- Right cheek of the camera cage on a small racing quadcopter. It also serves as a front post of the frame.
- Datum: x from the centreline, y forward, z up from the ground; mm.
- It stands on a lower plate at z = 7 and on a deck at z = 14.5 that ends at y = 33.4. An arm lies under that deck.
- Top plates rest on it at z = 38.5.
- M3 screws enter its edges at x = 12.4: from above at y = 67.3, 35.8 and 28.7, from below at y = 69 and, through the deck, at y = 28.7. They reach up to 6 mm in.
- The camera's side is at x = 9.5, with a 1.5 mm soft pad against it. M2 threads lie at its pivot (y 69, z 21.8) and 5 mm behind. It tilts up by 0 to 40 degrees and must lock.
- The cage carries a 160 g action camera, 12 N over both cheeks in flight, and takes nose-first crashes.
- 5,000 a year.

Nose-first crashes decide the material: I mill this plate from 7075-T6 flat bar and anodise it. The body runs from x = 11, against the pad, to x = 14.8.

The edge screws sit at x = 12.4, where an M3 thread reaches in to x = 10.9 and would break through the inner face. Local bosses therefore thicken the plate to x = 10 around each thread and leave 0.9 mm of metal. Threads are 7 mm deep in 8 mm holes.

The lower edge steps up at y = 35.3. In front of the step the plate stands on the lower plate; behind it, a heel stands on the deck, clear of the arm and the deck's edge.

A 2.2 mm pivot hole and a curved slot of 5 mm radius over 40 degrees guide the camera's two screws, which clamp the angle. Their heads lie in a pocket 2 mm deep, flush with the outer face, with 1.8 mm of metal left beneath. Three windows save mass, and 0.5 mm chamfers run round the outline.

The part in FreeCAD (millimetres):

```python
"""Right side plate."""

import math
import FreeCAD as App
import Part
from FreeCAD import Vector

PLATE = 2.5
ARM = 5
ARM_Z = 7  # ground clearance under the arms
BAY = 24  # between the deck and the top plates
DECK_Z = ARM_Z + ARM
BAY_Z = DECK_Z + PLATE
TOP_Z = BAY_Z + BAY
M3 = 3
M3_CORE = 2.5
M2_CLEAR = 2.2
TAP_DEPTH, CORE_DEPTH = 7, 8  # blind M3 threads
FRONT_POST = (12.4, 28.7)
CAGE_X = FRONT_POST[0]
CAGE_TOP_SCREWS = (67.3, 35.8)
NOSE_SCREW = (CAGE_X, 69)
CAMERA_Y, CAMERA_Z = 69, 21.8
CAMERA_TILT, LOCK_R = 40, 5
SIDE_IN, SIDE_OUT, SIDE_BOSS, SIDE_CHAMFER = 11, 14.8, 10, 0.5
BOSS_WIDE, BOSS_HIGH, BOSS_R = 5.4, 8.6, 1.7
SIDE_BACK, SIDE_STEP = FRONT_POST[1] - BOSS_WIDE / 2, 35.3  # the heel stands on the deck, and a top plate is screwed to the neck above it
SIDE_OUTLINE = [(SIDE_STEP, ARM_Z, 1), (75, ARM_Z, 4), (82.7, 16, 9), (82.7, 28, 9), (73, TOP_Z, 6), (SIDE_BACK, TOP_Z, 1), (SIDE_BACK, BAY_Z, 1),
                (SIDE_STEP, BAY_Z, BOSS_R)]
SIDE_WINDOWS = [[(39.3, 11, 2), (62, 11, 2), (56.5, 20, 2), (39.3, 15.5, 2)],
                [(40, 34.5, 2), (40, 28.4, 2), (33, 28.4, 2), (33, 18.2, 2), (56.5, 24, 2), (61, 34.5, 2)],
                [(74.5, 14, 1.7), (79, 18.5, 3), (79, 26, 3), (74.5, 30.5, 1.7)]]
SCREW_POCKET, SCREW_POCKET_DEEP = 4.6, 2  # the camera screws' heads lie under the face


def rounded(corners, x):
    """A polygon across the X axis at x whose corners (y, z, radius) are rounded."""
    points = [Vector(x, y, z) for y, z, _ in corners]
    turns = []
    for i, (_, _, r) in enumerate(corners):
        at = points[i]
        come = (at - points[i - 1]).normalize()
        go = (points[(i + 1) % len(points)] - at).normalize()
        half = come.getAngle(go) / 2
        back = r * math.tan(half)
        middle = at + (go - come).normalize() * (r / math.cos(half) - r)
        turns.append((at - come * back, middle, at + go * back))
    edges = []
    for (start, middle, end), (onward, _, _) in zip(turns, turns[1:] + turns[:1]):
        edges.append(Part.Arc(start, middle, end).toShape())
        edges.append(Part.LineSegment(end, onward).toShape())
    return Part.Face(Part.Wire(edges))


def polar(radius, angle):
    return Vector(0, radius * math.cos(math.radians(angle)), radius * math.sin(math.radians(angle)))


def tilt_slot(width, pivot):
    """The way of the camera's lock screw about the pivot."""
    first, middle, last = 180, 180 + CAMERA_TILT / 2, 180 + CAMERA_TILT
    outer, inner = LOCK_R + width / 2, LOCK_R - width / 2
    arcs = [
        (polar(outer, first), polar(outer, middle), polar(outer, last)),
        (polar(outer, last), polar(LOCK_R, last) + polar(width / 2, last + 90), polar(inner, last)),
        (polar(inner, last), polar(inner, middle), polar(inner, first)),
        (polar(inner, first), polar(LOCK_R, first) + polar(width / 2, first - 90), polar(outer, first)),
    ]
    return Part.Face(Part.Wire([Part.Arc(*[pivot + p for p in arc]).toShape() for arc in arcs]))


def pivot_slot(width, pivot):
    """The way from the pivot, with a round end there, to the middle of the tilt slot."""
    angle = 180 + CAMERA_TILT / 2
    side, reach = polar(width / 2, angle + 90), polar(LOCK_R, angle)
    end = Part.Arc(pivot + side, pivot - polar(width / 2, angle), pivot - side).toShape()
    sides = Part.makePolygon([pivot - side, pivot - side + reach, pivot + side + reach, pivot + side])
    return Part.Face(Part.Wire([end] + sides.Edges))


def side_plate_holes():
    """Mouth and inward direction of the five threads in the right side plate's edges."""
    tops = [((CAGE_X, y, TOP_Z), (0, 0, -1)) for y in (*CAGE_TOP_SCREWS, FRONT_POST[1])]
    return tops + [((*NOSE_SCREW, ARM_Z), (0, 0, 1)), ((*FRONT_POST, BAY_Z), (0, 0, 1))]


def make_right_side_plate():
    thick = Vector(SIDE_OUT - SIDE_IN, 0, 0)
    plate = rounded(SIDE_OUTLINE, SIDE_IN).extrude(thick)
    plate = plate.makeChamfer(SIDE_CHAMFER, [e for e in plate.Edges if e.BoundBox.XLength < 0.1])
    for window in SIDE_WINDOWS:
        plate = plate.cut(rounded(window, SIDE_IN).extrude(thick))

    # bosses around the threads
    boss_deep = SIDE_IN - SIDE_BOSS + SIDE_CHAMFER
    bosses = Part.makeBox(boss_deep, CAGE_TOP_SCREWS[1] - FRONT_POST[1], 2 * BOSS_HIGH,
                          Vector(SIDE_BOSS, FRONT_POST[1], TOP_Z - BOSS_HIGH))
    pads = []
    for (_, y, z), _ in side_plate_holes():
        left, right = y - BOSS_WIDE / 2, y + BOSS_WIDE / 2
        low, high = z - BOSS_HIGH, z + BOSS_HIGH
        corners = [(left, low, BOSS_R), (right, low, BOSS_R), (right, high, BOSS_R), (left, high, BOSS_R)]
        pads.append(rounded(corners, SIDE_BOSS).extrude(Vector(boss_deep, 0, 0)))
    bosses = bosses.multiFuse(pads).removeSplitter()
    bosses = bosses.common(rounded(SIDE_OUTLINE, SIDE_BOSS).extrude(Vector(boss_deep, 0, 0)))
    plate = plate.fuse(bosses).removeSplitter()

    # camera screws
    pivot = Vector(SIDE_OUT, CAMERA_Y, CAMERA_Z)
    deep = Vector(-SCREW_POCKET_DEEP, 0, 0)
    pocket = tilt_slot(SCREW_POCKET, pivot).extrude(deep).fuse(pivot_slot(SCREW_POCKET, pivot).extrude(deep))
    plate = plate.cut(pocket.removeSplitter())
    plate = plate.cut(tilt_slot(M2_CLEAR, pivot).extrude(Vector(SIDE_BOSS - SIDE_OUT, 0, 0)))
    plate = plate.cut(Part.makeCylinder(M2_CLEAR / 2, SIDE_OUT - SIDE_BOSS, pivot, Vector(-1, 0, 0)))

    for at, way in side_plate_holes():
        plate = plate.cut(Part.makeCylinder(M3 / 2, TAP_DEPTH, Vector(*at), Vector(*way)))
        plate = plate.cut(Part.makeCylinder(M3_CORE / 2, CORE_DEPTH, Vector(*at), Vector(*way)))
    return plate.removeSplitter()


result = make_right_side_plate()
Part.show(result)
```
